- Carries cables from a main tray into a branch tray at 90°; 10,000 a year, indoors, dry.
- Datum: middle line x = 0, mouth y = 0, plate underside z = 0.
- Rests on two side rails' flanges and is spot welded to them. Flat seats start at x = ±49.7 (y −150 to −100), then follow radius 101.5 about (±151.2, −100). Pads 16 wide reach radius 115 at y = −125 and at 12°, 34° and 56° of arc from the branch end; each takes one 4.5 weld, 6 from its tip.
- Branch tray: 100 wide, floor 0.8 thick, lies on the plate and ends at y ≈ −107. Middle-line M6 holes, 25 pitch, in any phase. Cables must clear its floor's cut end.
- Main tray: floor 0.8 thick from y = 0.8 inward, level with the branch tray, reached through a 302 opening. M6 square-neck bolts (6.5) at x = ±87.5 and ±112.5, y ≈ 18.5.
- Before bolting, it holds the 4.3 N fitting on the main floor; centre of mass 40 outside.
- Cables: 100 N, spread.

The plate must lie under one tray and over the other while both stay level. So it steps up two sheets, 1.6 mm, into a 298 × 35 mm tongue that rests on the main floor. I stamp it from 0.8 mm galvanised DX51D: one die cuts the outline and openings, one stroke forms the rest.

Two 13.5 mm wide tabs stay low and pass under the main floor. Set up 0.2 mm, they leave a 0.6 mm fork that pinches the 0.8 mm sheet; their tips turn down as a lead-in. Gaps of 1.6 mm free them.

Short ribs, 1.5 mm high, stop the branch tray, and an 80 mm rib behind them lifts cables 0.7 mm over its edge. The 32 mm branch slot gives an M6 shank 26 mm of travel, more than the 25 mm pitch. The four tongue slots are 7 mm wide to key the square necks. The edges follow the rails' seats and are flat at each spot weld.

The model, in FreeCAD:

```python
"""Floor plate."""

import FreeCAD as App
import Part
from FreeCAD import Vector
from math import radians, sin, tan

SHEET = 0.8
BEND_R = 0.7  # inside; the strip needs 0.8 x its thickness or more
OUTER_R = BEND_R + SHEET
TRAY_WIDTH = 100
TRAY_SHEET = SHEET  # tray and fitting are of one gauge
TRAY_PLAY = 0.8  # both sides together
SLOT_WIDTH = 7  # keys the neck
SLOT_CROWN = 1.8
SLOT_CORNER_R = 1
ARC_R = 100  # on the outer face of the side rail's upright web
END = 50
FLOOR_SLOT_LENGTH = 32
FLOOR_SLOT_Y = -130
STEP = SHEET + TRAY_SHEET  # the plate's own sheet and the main tray's floor, so that the tongue rests on that floor
STEP_ANGLE = 20
STEP_TOP_Y = 0.5
TONGUE_WIDTH = 298
TONGUE_LENGTH = 35
TONGUE_CORNER_R = 7
TONGUE_SLOT_LENGTH = 25
TONGUE_SLOT_Y = 18.5
TONGUE_SLOT_PITCH = 25
TONGUE_PAIR_PITCH = 200  # the right pair mirrors the left
TAB_PITCH = 100  # the right tab mirrors the left
TAB_WIDTH = 13.5  # the tabs bear only the fitting's own weight: its branch end is supported until the bolts are in
TAB_ROOT_Y = -4.5
TAB_TIP_Y = 14
TAB_SET = 0.2  # the tabs rise toward the tongue and pinch the tray's floor
TAB_LEAD = 3  # their tips turn down as a lead-in
TAB_LEAD_ANGLE = 15
RELIEF = 2 * SHEET  # a punched gap frees each tab
RIB_R = 3
RIB_HEIGHT = 1.5
RIB_LENGTH = 80  # lifts the cables over the branch tray's cut edge
RIB_END_R = 2  # closed ends leave no cut edge under the cables
RIB_Y = -97.5
STOP_LENGTH = 8.5  # short ribs that stop the branch tray
STOP_Y = -104
RUN_OUT = 15  # formed faces run on past the sheet's edge
REACH = ARC_R + END  # from the mouth to the branch end
ARC_X = (TRAY_WIDTH + TRAY_PLAY) / 2 + SHEET + ARC_R
FLOOR_ARC_R = ARC_R + OUTER_R  # the floor's edge ends where the rail's bend begins
RIB_AXIS_Z = SHEET + RIB_HEIGHT - RIB_R
BLANK = Vector(0, 0, STEP + SHEET)  # the full height of the formed floor


def rounded_face(corners):
    """A polygon face from (point, corner radius) pairs."""
    bends = []
    for i, (point, radius) in enumerate(corners):
        if not radius:
            bends.append((point, point, point))
            continue
        to_last = (corners[i - 1][0] - point).normalize()
        to_next = (corners[(i + 1) % len(corners)][0] - point).normalize()
        half = to_last.getAngle(to_next) / 2
        run = radius / tan(half)
        middle = point + (to_last + to_next).normalize() * (radius / sin(half) - radius)
        bends.append((point + to_last * run, middle, point + to_next * run))
    edges = []
    for i, (start, middle, end) in enumerate(bends):
        if corners[i][1]:
            edges.append(Part.Arc(start, middle, end).toShape())
        following = bends[(i + 1) % len(bends)][0]
        if end.distanceToPoint(following) > 1e-6:
            edges.append(Part.LineSegment(end, following).toShape())
    return Part.Face(Part.Wire(edges))


def round_tipped(x, root, tip, width):
    """A face along y with a straight root and a full round tip."""
    r = width / 2
    arc = Part.Arc(Vector(x + r, tip - r, 0), Vector(x, tip, 0), Vector(x - r, tip - r, 0)).toShape()
    sides = Part.makePolygon([Vector(x - r, tip - r, 0), Vector(x - r, root, 0),
                              Vector(x + r, root, 0), Vector(x + r, tip - r, 0)])
    return Part.Face(Part.Wire([arc] + sides.Edges))


def bolt_slot(length, width=SLOT_WIDTH):
    """A bolt slot along x, with shallow round ends."""
    x, y = length / 2 - SLOT_CROWN, width / 2
    outline = Part.Wire([
        Part.LineSegment(Vector(-x, y, 0), Vector(x, y, 0)).toShape(),
        Part.Arc(Vector(x, y, 0), Vector(length / 2, 0, 0), Vector(x, -y, 0)).toShape(),
        Part.LineSegment(Vector(x, -y, 0), Vector(-x, -y, 0)).toShape(),
        Part.Arc(Vector(-x, -y, 0), Vector(-length / 2, 0, 0), Vector(-x, y, 0)).toShape(),
    ])
    slot = Part.Face(outline).extrude(BLANK)
    return slot.makeFillet(SLOT_CORNER_R, [e for e in slot.Edges if e.BoundBox.ZLength > SHEET])


def rib(length, end_r, inset):
    """A round rib along x with closed ends, smaller all over by the inset."""
    x, r = length / 2 - inset, RIB_R - inset
    half = rounded_face([(Vector(-x, 0, 0), 0), (Vector(x, 0, 0), 0),
                         (Vector(x, r, 0), end_r - inset), (Vector(-x, r, 0), end_r - inset)])
    return half.revolve(Vector(0, 0, 0), Vector(1, 0, 0), 360)


def floor_form(skin):
    """What lies under the floor's lower face (skin 0) or upper face (skin SHEET): the step and the ribs."""
    top = STEP_TOP_Y + (SHEET - skin) * tan(radians(STEP_ANGLE / 2))
    foot = top - STEP / tan(radians(STEP_ANGLE))
    front, back = -REACH - RUN_OUT, TONGUE_LENGTH + RUN_OUT
    side = TONGUE_WIDTH / 2 + RUN_OUT
    long_rib, stop = rib(RIB_LENGTH, RIB_END_R, SHEET - skin), rib(2 * STOP_LENGTH, RIB_R, SHEET - skin)
    step = rounded_face([
        (Vector(-side, front, -RUN_OUT), 0),
        (Vector(-side, back, -RUN_OUT), 0),
        (Vector(-side, back, STEP + skin), 0),
        (Vector(-side, top, STEP + skin), BEND_R + skin),
        (Vector(-side, foot, skin), OUTER_R - skin),
        (Vector(-side, front, skin), 0),
    ]).extrude(Vector(2 * side, 0, 0))
    stop_x = ARC_X - FLOOR_ARC_R
    form = step.multiFuse([
        long_rib.translated(Vector(0, RIB_Y, RIB_AXIS_Z)),
        stop.translated(Vector(-stop_x, STOP_Y, RIB_AXIS_Z)),
        stop.translated(Vector(stop_x, STOP_Y, RIB_AXIS_Z)),
    ])
    # the edges where the ribs rise from the flat
    rib_feet = [e for e in form.Edges
                if abs(e.CenterOfMass.z - skin) < 1e-3
                and STOP_Y - RIB_R < e.CenterOfMass.y < RIB_Y + RIB_R]
    return form.makeFillet(OUTER_R - skin, rib_feet)


def floor_outline():
    """The floor in plan, flared along both rails."""
    x = TONGUE_WIDTH / 2
    plan = rounded_face([
        (Vector(-x, -REACH, 0), 0),
        (Vector(x, -REACH, 0), 0),
        (Vector(x, TONGUE_LENGTH, 0), TONGUE_CORNER_R),
        (Vector(-x, TONGUE_LENGTH, 0), TONGUE_CORNER_R),
    ]).extrude(BLANK)
    for arc_x in (-ARC_X, ARC_X):
        flare = round_tipped(arc_x, -REACH, -REACH + END + FLOOR_ARC_R, 2 * FLOOR_ARC_R)
        plan = plan.cut(flare.extrude(BLANK))
    return plan


def floor_slots():
    """One bolt slot for the branch tray, two pairs for the main tray."""
    branch_slot, tongue_slot = [bolt_slot(length).rotated(Vector(0, 0, 0), Vector(0, 0, 1), 90)
                                for length in (FLOOR_SLOT_LENGTH, TONGUE_SLOT_LENGTH)]
    slots = [branch_slot.translated(Vector(0, FLOOR_SLOT_Y, 0))]
    for pair_x in (-TONGUE_PAIR_PITCH / 2, TONGUE_PAIR_PITCH / 2):
        for x in (-TONGUE_SLOT_PITCH / 2, TONGUE_SLOT_PITCH / 2):
            slots.append(tongue_slot.translated(Vector(pair_x + x, TONGUE_SLOT_Y, 0)))
    return slots


def tabs(gap=0):
    """Both tabs in plan or, with a gap, their windows in the tongue."""
    return [round_tipped(x, TAB_ROOT_Y, TAB_TIP_Y + gap, TAB_WIDTH + 2 * gap)
            for x in (-TAB_PITCH / 2, TAB_PITCH / 2)]


def tab_form(skin):
    """What lies under the tabs' lower face (skin 0) or upper face (skin SHEET): the set and the lead-in."""
    back, drop = TAB_TIP_Y + RELIEF, (TAB_LEAD + RELIEF) * tan(radians(TAB_LEAD_ANGLE))
    side = rounded_face([
        (Vector(-TAB_PITCH, TAB_ROOT_Y, -RUN_OUT), 0),
        (Vector(-TAB_PITCH, back, -RUN_OUT), 0),
        (Vector(-TAB_PITCH, back, skin + TAB_SET - drop), 0),
        (Vector(-TAB_PITCH, TAB_TIP_Y - TAB_LEAD, skin + TAB_SET), BEND_R + skin),
        (Vector(-TAB_PITCH, TAB_ROOT_Y, skin), 0),
    ])
    return side.extrude(Vector(2 * TAB_PITCH, 0, 0))


tab_upper, tab_lower = tab_form(SHEET), tab_form(0)
sprung_tabs = []
for tab in tabs():
    blank = tab.translated(Vector(0, 0, -STEP)).extrude(Vector(0, 0, 2 * STEP))
    sprung_tabs.append(blank.common(tab_upper).cut(tab_lower))

floor = floor_outline()
for opening in floor_slots() + [window.extrude(BLANK) for window in tabs(RELIEF)]:
    floor = floor.cut(opening)
floor = floor.common(floor_form(SHEET))
floor = floor.cut(floor_form(0))
floor = floor.multiFuse(sprung_tabs).removeSplitter()

result = floor
Part.show(result)
```
